Oily aluminium strip, 0.5 mm thick, clings to the stripper plates of a stamping die. This sprung part pushes it off.

- Datum: the plate's working face. Behind it the hole is 5 mm in diameter for 6 mm, then 7 mm. A screw plug closes the hole, its inner end 24 mm behind the face.
- Spring, resting on the plug: outside 6 mm, inside 4.6 mm, free length 20 mm, 2 N/mm, solid at about 7 mm.
- Push: at least 10 N at rest, without marking the strip.
- Reach: 4 mm beyond the face at rest. Most of these parts sit beside a pilot whose first 1 mm beyond the face is at full diameter, and the strip must clear that.
- Motion: the strip presses the part level with the face and lets it out again, up to 60 times a minute.
- 30 per die, two dies a year: 60.

The part has to spring out 4 mm, 60 times a minute, without escaping or denting soft strip. It is a stepped pin turned from O1, hardened to 56 HRC against wear in its hole and the knocks on its shoulder, then ground on the nose.

The nose is 4.8 mm in diameter, which leaves 0.1 mm a side in the 5 mm hole. It is 10 mm long, 4 mm of it outside. A 6.5 x 3 mm head catches behind the step and takes the spring.

That leaves the spring 15 mm, so it pushes with 2 x 5 = 10 N at rest and 18 N when the nose is level with the face. The nose's flat end is 3.8 mm across inside its chamfer, so the strip sees 18 / 11.3 = 1.6 MPa.

A 3.8 mm tail runs 10 mm back through the coils. It meets the plug after 5 mm of travel, before the coils close.

CAD program (FreeCAD, mm):

```python
"""Oil breaker. Origin on the head's shoulder, at rest 6 mm behind the plate's working face; z points out towards the strip."""

import FreeCAD as App
import Part
from FreeCAD import Vector

STRIPPER_T = 35
BACKING_T, PLATE_T = 16, 30
STROKE, RESERVE = 9.5, 4.5
TRAVEL = STROKE + RESERVE
PLATE_TOP = BACKING_T + PLATE_T
STRIPPER_Z = PLATE_TOP + TRAVEL
FACE = STRIPPER_Z + STRIPPER_T
EDGE = 1
BREAKER_D, BREAKER_OUT, BREAKER_TRAVEL = 4.8, 4, 5
BREAKER_HEAD = 6.5
BREAKER_HEAD_T = 3
BREAKER_SEAT = 89
BREAKER_TAIL = 3.8
PLUG_L = 8
PLUG_COLLAR_T = 3
PLUG_Z = STRIPPER_Z + PLUG_COLLAR_T
BREAKER_FITTED = BREAKER_SEAT - BREAKER_HEAD_T - PLUG_Z - PLUG_L
BREAKER_NOSE, BREAKER_BACK = FACE + BREAKER_OUT - BREAKER_SEAT, BREAKER_HEAD_T + BREAKER_FITTED - BREAKER_TRAVEL

nose = Part.makeCylinder(BREAKER_D / 2, BREAKER_NOSE)
tip = [e for e in nose.Edges if e.CenterOfMass.z > BREAKER_NOSE - 0.01]
nose = nose.makeChamfer(EDGE / 2, tip)
head = Part.makeCylinder(BREAKER_HEAD / 2, BREAKER_HEAD_T, Vector(0, 0, -BREAKER_HEAD_T))
tail = Part.makeCylinder(BREAKER_TAIL / 2, BREAKER_BACK - BREAKER_HEAD_T, Vector(0, 0, -BREAKER_BACK))

result = nose.multiFuse([head, tail]).removeSplitter()
Part.show(result)
```
